Design the front bumper of a 46 kg indoor robot that bumps into furniture and shins at walking pace. It must report a touch anywhere along the front through an air switch that trips at 2 mbar.

Datum: floor under the robot's centre, x left, y rear, z up. The bumper sits on a rigid plastic skirt. At z 35, its lower edge, the skirt's face is at y -266.2 in the middle and x ±201.8 near y -125. It leans inward 1.6° going up, the front is bowed to about 800 mm radius, and the corners have about 110 mm. A 4 mm air port opens in the skirt at x 60, z 52.5.

Stay between z 30 and 90, end ahead of y -108, and stand no more than 10 mm off the skirt, because the robot has to pass narrow gaps. Expect floor dust and cleaning agents. We build 2,000 robots a year, one bumper each.

The switch works on air, so the bumper itself can be the sensor: a soft channel that the skirt closes into a chamber. EPDM stays elastic and stands cleaning agents. It is compression moulded and stripped off its core, which lets the channel be hollow without slides.

The band runs from z 35 to 70 and stands 8 to 9 mm off the skirt. Its walls are 2.5 mm, which leaves a chamber 30 mm high and 5.4 to 6.2 mm deep, about 100 cm³. A rise of 2 mbar squeezes the air by only 0.2% of that, 0.2 cm³, but it also bulges the soft front wall by about 0.04 mm on average (at 5 MPa), which over 30 x 580 mm takes another 0.7 cm³. A touch must so displace about 0.9 cm³: a dent 3 mm deep and 20 mm long, with half that depth on average over the chamber's height, is enough.

The bumper reports a bump but hardly softens it. At 1.2 m/s the robot's 46 kg carry 33 J, and over 6 mm of give that averages 5.5 kN on a leg that cannot yield. No band within 10 mm can cure this, so the designer of the drive control is asked to slow the robot to 0.2 m/s before it touches; 0.9 J over 6 mm then averages 150 N, with a higher peak once the soft wall lies flat on the skirt. Braking at 1 m/s² takes 0.7 m, and 0.2 s of reaction another 0.24 m, so the robot's range sensors must call for it 1 m ahead. Whoever steps in nearer than that is still hit harder. Only a lower top speed helps there, and that choice is the lead engineer's.

Both ends are closed by 2.5 mm walls at y -125. The outer edges have 1.5 mm radii. The upper and lower lips and both end walls are glued to the skirt. That bond is only 2.5 mm wide and has to be airtight, so it needs a peel and leak test. Shut quite tight, though, the chamber would reach 2 mbar on warming by less than 3 K and report a false touch. Whoever chooses the switch is therefore asked for an air-wave type with a fine bleed, about 3 cm³ a minute at 1 mbar. Warming by 1 K a minute swells the air by 0.34 cm³ a minute, which escapes at 0.1 mbar. A bump at 0.2 m/s makes its 3 mm dent in 15 ms, and in that time the bleed loses less than 1% of the 0.9 cm³. A lasting touch does fade within seconds, so the control has to act on the first signal.

CAD program (build123d, mm):

```python
"""Bumper. Bonded to the skirt, it shuts in an air chamber that works the pressure switch."""

import functools
from math import cos, hypot, radians, sin, sqrt, tan
from build123d import *

SHELL_Z = 96
HALF_WIDTH, FRONT_Y, REAR_Y = 204, -268, 284
FRONT_BOW, REAR_BOW = 800, 1500  # radii of the front and rear faces
FRONT_CORNER, REAR_CORNER = 112, 85
SEAM_Y = -108
FRONT_TAPER, REAR_TAPER, LEAN = 1.5, 0.7, 1.6
THIN_WALL = 2.5
SKIRT_INSET = 3.5
BUMPER_PROUD, BUMPER_Z, BUMPER_H, BUMPER_END_Y = 6, 35, 35, -125
SIDES = (1, -1)
FAR = 700


def slope(angle):
    return tan(radians(angle))


def polygon(*corners):
    """A face through corners (u, v), or (u, v, radius) where they are rounded."""
    face = Face(Wire.make_polygon([c[:2] for c in corners]))
    for c in (c for c in corners if len(c) > 2 and c[2] > 0):
        face = face.fillet_2d(c[2], [min(face.vertices(), key=lambda v: hypot(v.X - c[0], v.Y - c[1]))])
    return face if face.normal_at().Z > 0 else -face


def oblong(u0, u1, v0, v1, r=0):
    return polygon((u0, v0, r), (u1, v0, r), (u1, v1, r), (u0, v1, r))


def upright(face, z0=-FAR, z1=FAR):
    """An outline in (x, y), drawn out along z."""
    return Solid.extrude(Plane.XY.offset(z0) * face, (0, 0, z1 - z0))


def ruled(*sections):
    return Solid.make_loft([s.outer_wire() for s in sections], ruled=True)


def corner_centre(half, end_y, bow, r, taper):
    """The centre of a corner that joins an end face to the left flank."""
    way, y = (1 if end_y > 0 else -1), end_y
    for _ in range(30):
        x = half - abs(y - SEAM_Y) * slope(taper) - r / cos(radians(taper))
        y = end_y - way * bow + way * sqrt((bow - r) ** 2 - x * x)
    return Vector(x, y)


def plan(z, inset=0, half=HALF_WIDTH, ends=(FRONT_Y, REAR_Y), corners=(FRONT_CORNER, REAR_CORNER)):
    """The body's outline at a height: bowed ends, round corners, and flanks that taper from the seam."""
    edges, flanks = [], []
    for way, end_y, bow, r, taper in zip((-1, 1), ends, (FRONT_BOW, REAR_BOW), corners, (FRONT_TAPER, REAR_TAPER)):
        centre = corner_centre(half, end_y, bow, r, taper)
        to_end, to_flank = (centre - Vector(0, end_y - way * bow)).normalized(), Vector(cos(radians(taper)), way * sin(radians(taper)))
        arc = [centre + n.normalized() * (r - inset) for n in (to_end, to_end + to_flank, to_flank)]
        edges += [Edge.make_three_point_arc(*[(s * p.X, p.Y) for p in arc]) for s in SIDES]
        edges.append(Edge.make_three_point_arc((-arc[0].X, arc[0].Y), (0, end_y - way * inset), arc[0]))
        flanks.append((arc[2], -way * slope(taper)))
    (a, rise), (b, fall) = flanks
    y = (b.X - a.X + rise * a.Y - fall * b.Y) / (rise - fall)
    edges += [Edge.make_line((s * p.X, p.Y), (s * (a.X + rise * (y - a.Y)), y)) for p in (a, b) for s in SIDES]
    start = edges[2]
    face = Face(Wire([start, edges[0], edges[6], edges[8], edges[3], edges[5], edges[4], edges[9], edges[7], edges[1]]))
    return Pos(0, 0, z) * (face if face.normal_at().Z > 0 else -face)


def lean_in(z):
    return (z - SHELL_Z) * slope(LEAN)


@functools.cache
def skin(inset=0):
    """The solid body, less an even layer."""
    faces = ruled(*[plan(z, inset + lean_in(z)) for z in (-40, 640)]).faces()
    return Solid(Shell([Face(Wire.make_polygon([edge @ 0 for edge in f.outer_wire().order_edges()])) if f.geom_type == GeomType.BSPLINE else f for f in faces])).fix()


def between(y0, y1, x0=-FAR):
    return upright(oblong(x0, FAR, y0, y1))


def bumper_body(inset):
    return upright(Pos(0, 0, -BUMPER_Z) * plan(BUMPER_Z, inset - BUMPER_PROUD), BUMPER_Z + inset, BUMPER_Z + BUMPER_H - inset)


with BuildPart() as bumper:
    add(bumper_body(0))
    fillet(bumper.edges().group_by(Axis.Z)[0] + bumper.edges().group_by(Axis.Z)[-1], 1.5)
    add(between(-FAR, BUMPER_END_Y), mode=Mode.INTERSECT)
    add([skin(SKIRT_INSET), bumper_body(THIN_WALL) & between(-FAR, BUMPER_END_Y - THIN_WALL)], mode=Mode.SUBTRACT)

result = bumper.part
```
